Design the larger of the two balls on a spark electrode. It sits just behind the tip ball, covers the threaded end of the rod and gives the electrode a smooth outline at up to 37.5 kV.

The rod is 4 mm, with an M4 thread that begins where the rod enters this ball and continues out of its far side into the tip ball. The tip ball is 16 mm across and has a flat 9 mm wide that must seat squarely against this one, leaving no crevice. The electrode is held at its angle by friction, so keep the ball under 40 g. It is handled now and then and must stay bright in room air. 600 a year are needed.

The field sets the size. On a lone sphere it is voltage over radius: 37.5 kV / 10 mm = 3.75 kV/mm for a 20 mm ball. Corona on a ball of this size starts at roughly 4 kV/mm, so 20 mm keeps a small margin.

I turn it from solid free-cutting brass. With the bore and flat taken off, about 3.9 cm³ × 8.5 = 33 g, which is under the 40 g limit. A hollow ball would need a seam, and a seam sprays charge.

The M4 thread runs right through, so the rod passes into the tip ball and one thread holds both. The front has a flat 8.9 mm from the centre. It is 9 mm wide, like the one on the tip ball, so the two faces meet edge to edge.

The surface is tumbled, polished and then nickelled, because scratches and burrs start corona and bare brass would tarnish.

The model, in CadQuery:

```python
"""Large ball."""

from math import sqrt
import cadquery as cq

ROD_D, LARGE_BALL, BALL_NECK = 4, 20, 9
LARGE_FLAT = sqrt(LARGE_BALL**2 - BALL_NECK**2) / 2

d = LARGE_BALL
flat = LARGE_FLAT
thread = ROD_D

ball = (
    cq.Workplane("XZ")
    .lineTo(BALL_NECK / 2, 0)
    .threePointArc((d / 2, flat), (0, flat + d / 2))
    .close()
    .revolve(360, (0, 0, 0), (0, 1, 0))
    .faces("<Z")
    .workplane()
    .hole(thread)
)

result = ball
```
